Please design the stand that holds a motor driver board upright on the robot's side.

Datum: the top of the rail it stands on, midway between two 2.9 mm tapping screws. They come up through the rail 32 mm apart and reach 9 mm above it. The board is parallel to the line between them, and its inner face is 3.5 mm outboard of that line.

The board is 40 mm long, 26 mm high and 1.6 mm thick, with its lower edge 10 mm above the rail. Its two holes, for 2.2 × 6.5 mm tapping screws, are 21 mm up and 32 mm apart. The sockets are on the outer face; their soldered pins stick out of the inner face in a row 13.8 mm up, along most of its length.

Leads turn back under the board and pass inboard, up to seven thin wires side by side. A board pillar stands 9 mm inboard of the screw line. Pulling a plug puts about 20 N outward on the sockets. Four a year.

Leads must pass under the board, so the stand is a U: two posts, 7 × 7 mm, joined by a 3 mm sill. Between sill and board an opening 25 mm wide and 7 mm high remains for the wires. The posts are 24.5 mm high, enough to back the board round its screws.

The soldered pins would hold the board off the posts. A groove across both posts, 4 mm high and 2.4 mm deep, centred 13.8 mm up, gives them room.

Pulling a plug tips the stand outward: 20 N × 13.8 mm = 276 N mm. Over the 3.5 mm from screw line to outer edge, each of the two base screws takes about 39 N. They get 2.4 mm pilot holes, 10 mm deep, which end 1.8 mm below the groove. The board's screws have 1.8 mm pilots.

PETG is printed with the stand on its back. The layers then run up the posts, and bending does not pull them apart.

The part in CadQuery (millimetres):

```python
"""Driver mount. Lies on its back: x along the board, y up, the board on z = MOUNT_T."""

import cadquery as cq

PILOT_22, PILOT_29 = 1.8, 2.4  # for 2.2 and 2.9 mm tapping screws
DECK_T, DECK_GAP, BASE_Z = 2, 30, 7
BASE_TOP = BASE_Z + DECK_T
RAIL_Z = BASE_TOP + DECK_GAP
RAIL_TOP = RAIL_Z + DECK_T
DRIVER_AT = (43, 53, 64)
DRIVER_HOLES = ((-16, -2), (16, -2))
DRIVER_ROW = -9.2
MOUNT_T, MOUNT_POST, MOUNT_H, MOUNT_SILL, MOUNT_RELIEF = 7, 7, 24.5, 3, (4, 2.4)

span = 2 * DRIVER_HOLES[1][0]
opening = (
    cq.Workplane("XY", origin=(0, MOUNT_SILL, 0))
    .box(span - MOUNT_POST, 2 * MOUNT_H, MOUNT_T, centered=(True, False, False))
    .edges("|Z")
    .fillet(2)
)
# room for the sockets' pins
relief = cq.Workplane(
    "XY", origin=(0, DRIVER_AT[2] + DRIVER_ROW - RAIL_TOP, MOUNT_T - MOUNT_RELIEF[1])
).box(span + MOUNT_POST, *MOUNT_RELIEF, centered=(True, True, False))

mount = (
    cq.Workplane("XY")
    .box(span + MOUNT_POST, MOUNT_H, MOUNT_T, centered=(True, False, False))
    .cut(opening)
    .cut(relief)
    .copyWorkplane(cq.Workplane("XY", origin=(0, 0, MOUNT_T)))
    .pushPoints([(x, DRIVER_AT[2] + y - RAIL_TOP) for x, y in DRIVER_HOLES])
    .hole(PILOT_22)
    .copyWorkplane(cq.Workplane("XZ"))
    .pushPoints([(x, MOUNT_T / 2) for x, _ in DRIVER_HOLES])
    .hole(PILOT_29, 10)
)

result = mount
```
